- Turns a spindle's rotation into the stroke of a metering plunger: 13.3 mm, from its front position backward.
- Datum: spindle axis; z forward from the mounting plate's front face; nut in its front position; mm.
- Spindle: steel, M8×1, threaded from z=-42.5 to -14.5, with a collar at -45.
- Bore it slides in: 16 across.
- A steel ball, 10 across, is carried at its front and pushes the plunger's flat foot at z=10.
- A pin, 4 across, keeps it from turning. It stands out radially at z=-11 into a slot 4.1 wide.
- Thrust: up to 521 N, always backward.
- Slow, frequent strokes for years; greased at assembly.
- 3,000 a year.

A steel spindle under constant thrust wants a bearing metal against it, so the nut is turned from phosphor bronze. Twelve turns of M8×1 share the 521 N over about 150 mm² of flank, only 3.5 MPa, which suits years of small strokes.

The outside is 15.94 mm and 35 mm long, so the nut guides itself in the 16 mm bore. The ball is pressed into a 9.97 mm seat and rests on the edge of the 8.5 mm bore behind it. It stands out by 3 mm and touches the plunger's foot at one point, so a slight misalignment doesn't bend the plunger.

The 8.5 mm bore also takes the spindle's end as the nut draws back. Fully back, the ball still clears that end by 1.2 mm, and the nut's rear the collar by 3.7 mm.

The pin's hole is reamed 0.02 mm under size from the side, for a press fit, where the wall is 3.7 mm thick.

CAD program (FreeCAD, mm):

```python
"""Metering nut."""

import math
import FreeCAD as App
import Part
from FreeCAD import Vector


def leg(slant, side):
    return math.sqrt(slant ** 2 - side ** 2)


NUT_BORE = 16
FOOT_Z = 10
BALL_D = 10
GUIDE_PIN_Z = -11
FORE = Vector(0, -1, 0)

LEAD_IN, TIGHT = 0.3, 0.02  # a reamer for a press fit is so much under size

BALL_Z, NUT_Z, NUT_THREAD = FOOT_Z - BALL_D / 2, (-28, 7), -16

piece = Part.makeCylinder((NUT_BORE - 0.06) / 2, NUT_Z[1] - NUT_Z[0], Vector(0, 0, NUT_Z[0]))
piece = piece.makeChamfer(0.3, [e for e in piece.Edges if isinstance(e.Curve, Part.Circle)])

for d, start in ((8, NUT_Z[0]), (8.5, NUT_THREAD), (BALL_D - 0.03, BALL_Z - leg(BALL_D / 2, 4.25))):
    piece = piece.cut(Part.makeCylinder(d / 2, NUT_Z[1] - start, Vector(0, 0, start)))

# Reamed hole for the guide pin, with a lead-in at its mouth
at = Vector(0, NUT_BORE / 2, GUIDE_PIN_Z)
d, depth = 4 - TIGHT, 4.5
mouth = Part.makeCone(d / 2 + LEAD_IN, d / 2, LEAD_IN, at, FORE)
hole = Part.makeCylinder(d / 2, depth - LEAD_IN, at + FORE * LEAD_IN, FORE)
piece = piece.cut(mouth.fuse(hole))

result = piece.removeSplitter()
Part.show(result)
```
